A bench vacuum pump of up to 12 kg stands on four of these, so each carries 12 x 9.81 / 4 = 29 N and the pump's shake. It must not slide.

The datum is the flat underside of the case's floor. It has to stand 20 mm above the bench, because a fan draws cooling air in through the floor.

An M4 screw comes up through each foot and also clamps the floor to the pump's mounting plate. A steel spacer round it, 7 mm outside and 6 mm long, stands against the floor and takes that clamping. Under the spacer lie a washer, 9 x 0.8 mm, and the screw's head, 8 mm across and 3.1 high. Neither may touch the bench.

Other screw holes in the floor leave 16 mm of room round the axis. The case is wiped with ethanol. We need 6,000 a year.

The foot has to grip the bench and damp shake, yet stay out of a clamped joint. I mould it in natural rubber, with a 6 mm web at the top that is as thick as the spacer is long. The screw then tightens on steel, and the rubber can't creep and loosen it.

The web's 6.6 mm hole grips the 7 mm spacer. The washer reaches 1 mm past the spacer all round and holds the web up.

Below the web a recess 14 mm deep takes washer and head. The head ends 20 - 6 - 0.8 - 3.1 = 10.1 mm above the bench.

What touches the bench is a ring of about 124 mm², loaded with 29 / 124 = 0.23 MPa.

The outside narrows from 25 mm at the floor to 22 at the bench, and the recess from 12 to 11 going up. Both therefore leave a mould that parts at the top face.

CAD program (CadQuery, mm):

```python
"""Foot, the way up it stands: z = 0 is the bench, and the underside of the case's floor (the datum) is at z = FOOT_H."""

import cadquery as cq

FOOT_H = 20
FOOT_D, FOOT_WEB, SPACER_D = 25, 6, 7

recess = (
    cq.Workplane("XZ")
    .polyline([(0, 0), (12 / 2, 0), (11 / 2, FOOT_H - FOOT_WEB), (0, FOOT_H - FOOT_WEB)])
    .close()
    .revolve(360, (0, 0, 0), (0, 1, 0))
)

result = (
    cq.Workplane("XZ")
    .polyline([(0, 0), ((FOOT_D - 3) / 2, 0), (FOOT_D / 2, FOOT_H), (0, FOOT_H)])
    .close()
    .revolve(360, (0, 0, 0), (0, 1, 0))
    .faces("<Z")
    .edges()
    .fillet(2.5)
    .cut(recess)
    .faces(">Z")
    .workplane(origin=(0, 0, FOOT_H))
    .hole(SPACER_D - 0.4)
)
```
